Two opposed pistons in one 12 mm bore work a gripper's jaws at up to 8 bar, each moving 2.5 mm outward; both should be the same piece, and 2,400 are needed a year. With x along the bore from the pinion's axis and the jaws closed: the pinion has 16 teeth of module 0.4 and meets a rack whose reference line lies 3.32 mm off the bore's axis; a driver tongue 2.37 mm thick enters from the side at x 12, through a window from x 10.3 to 16.2, up to 3.1 mm from the axis; a plug with a 9.5 mm bearing starts at x 22.7, and its floor at 27.3 is the open stop and the seat of a 7 mm spring, 11.8 mm long as fitted. Switches beside the bore must sense the piston, which passes up to 222 N to the tongue and 111 N to the pinion.

The window must never see pressure, so a seal sits at each end of a 15 mm body, 1.8 mm from its faces, and stays clear of the window through the travel. I turn the piston from stainless 303, which does not disturb the magnets' field, and cut the rack on its nose.

The rack is 7 mm wide. Its round back, 11.97 mm, rides on the bore and takes the teeth's separating force. A 9.45 mm skirt runs in the plug. The 11.8 mm lands between them touch nothing.

The tongue drives in a ring groove 2.4 mm wide, with 0.03 mm of play. A full ring lets the piston settle across the travel. Its root is 5.6 mm, 0.3 mm clear of the tongue's tip.

A 7.4 mm pocket takes the spring and leaves a 1 mm wall under the outer seal. A cross hole lets air into it, so pressure acts on the full 113 mm². Each flank has a seat for a magnet.

The part in OpenSCAD (millimetres):

```openscad
// Piston, along its own z from the body's inner face, which lies at x 4.5 in the bore with the jaws closed; z points outward.

$fn = 96;
eps = 0.01;

LEAD_IN = 0.3;
EDGE_BREAK = 0.2;
BORE = 12;
DRIVER_X = 12;
DRIVE_GROOVE_W = 2.4;
SLIP = 0.03;
MODULE = 0.4;
TEETH = 16;
SHIFT = 0.3;
PRESSURE_ANGLE = 20;
PITCH_R = MODULE * TEETH / 2;
RACK_LINE = PITCH_R + SHIFT * MODULE;
RACK_W = 7;
RACK_L = 8.6;
RACK_GAPS = 6;
RACK_PITCH = PI * MODULE;
PISTON_X = 4.5;
PISTON_D = BORE - 0.2;
PISTON_L = 15;
RACK_BACK_D = BORE - SLIP;
SKIRT_BORE = 9.5;
SKIRT_L = 5.3;
SKIRT_D = SKIRT_BORE - 0.05;
SEAL_ROOT_D = 9.4;  // for a 9 x 1.5 O-ring: 4% stretch, 13% squeeze
SEAL_GROOVE_W = 2;
SEAL_Z = [1.8, PISTON_L - 1.8];
RACK_MIDDLE = -PISTON_X - RACK_PITCH;
DRIVE_GROOVE_D = 5.6;
DRIVE_GROOVE_Z = DRIVER_X - PISTON_X;
RUN_OUT_W = 1.5;
NOSE_POCKET_D = 5.5;
NOSE_POCKET_DEPTH = 2.8;
MAGNET_W = 5;
MAGNET_Y = 2.2;
MAGNET_Z = 6.8;
MAGNET_SEAT_W = MAGNET_W + 0.1;
MAGNET_SEAT_L = 5.6;
MAGNET_SEAT_R = 1.05;
POCKET_D = 7.4;
POCKET_FLOOR = 11;
VENT_D = 2;  // lets the air into the spring's pocket
VENT_Z = PISTON_L + 1.1;
SIDES = [1, -1];

flank = tan(PRESSURE_ANGLE);
tip = RACK_LINE - MODULE;
root = RACK_LINE + 1.25 * MODULE;
wide = RACK_PITCH / 4 + MODULE * flank;
narrow = RACK_PITCH / 4 - 1.25 * MODULE * flank;
back = RACK_BACK_D / 2;
land = PISTON_D / 2;
skirt = SKIRT_D / 2;
end = PISTON_L + SKIRT_L;

// Chamfers the mouth, at z 0, of a hole of diameter d, at 45 degrees.
module countersink(mouth, d) {
    h = (mouth - d) / 2 + 0.1;
    translate([0, 0, -h])
        cylinder(h = h + eps, r1 = d / 2 - 0.1, r2 = mouth / 2 + eps);
}

// A turned groove whose middle lies at z.
module ring_groove(root_d, width, z) {
    rotate_extrude()
        translate([root_d / 2, z - width / 2])
            square([BORE - root_d / 2, width]);
}

// Rack's back, run-out, lands and skirt
module turned_body() {
    rotate_extrude()
        polygon([
            [0, -RACK_L], [back - LEAD_IN, -RACK_L], [back, LEAD_IN - RACK_L],
            [back, -RUN_OUT_W - LEAD_IN], [land, -RUN_OUT_W],
            [land - LEAD_IN, -RUN_OUT_W], [land - LEAD_IN, 0], [land, LEAD_IN],
            [land, PISTON_L - LEAD_IN], [land - LEAD_IN, PISTON_L],
            [skirt, PISTON_L], [skirt, end - EDGE_BREAK], [skirt - EDGE_BREAK, end], [0, end]
        ]);
}

module rack_gap() {
    rotate([90, 0, 0])
        linear_extrude(2 * RACK_W, center = true)
            polygon([
                [tip - eps, -wide], [tip, -wide], [root, -narrow],
                [root, narrow], [tip, wide], [tip - eps, wide]
            ]);
}

module magnet_seat() {
    rotate([90, 0, 0])
        linear_extrude(land, center = true)
            offset(r = MAGNET_SEAT_R)
                square([MAGNET_SEAT_W - 2 * MAGNET_SEAT_R, MAGNET_SEAT_L - 2 * MAGNET_SEAT_R], center = true);
}

module piston() {
    difference() {
        turned_body();

        for (z = SEAL_Z)
            ring_groove(SEAL_ROOT_D, SEAL_GROOVE_W, z);
        ring_groove(DRIVE_GROOVE_D, DRIVE_GROOVE_W, DRIVE_GROOVE_Z);

        // Spring pocket and its vents
        translate([0, 0, POCKET_FLOOR])
            cylinder(h = end - POCKET_FLOOR + eps, d = POCKET_D);
        translate([0, 0, end])
            countersink(POCKET_D + 2 * EDGE_BREAK, POCKET_D);
        translate([0, 0, VENT_Z])
            rotate([90, 0, 0])
                cylinder(h = BORE, d = VENT_D, center = true);

        // The nose is cut down to a rack, whose round back rides on the bore
        translate([0, 0, -RACK_L - eps])
            linear_extrude(RACK_L + eps)
                difference() {
                    circle(d = BORE + 2 * eps);
                    translate([tip, -RACK_W / 2])
                        square([BORE, RACK_W]);
                }
        translate([0, 0, -eps])
            cylinder(h = NOSE_POCKET_DEPTH + eps, d = NOSE_POCKET_D);
        for (i = [0 : RACK_GAPS - 1])
            translate([0, 0, RACK_MIDDLE + (i - (RACK_GAPS - 1) / 2) * RACK_PITCH])
                rack_gap();

        // Magnet seats, facing the switch slots
        for (s = SIDES)
            translate([0, s * (MAGNET_Y + land / 2), MAGNET_Z])
                magnet_seat();
    }
}

piston();
```
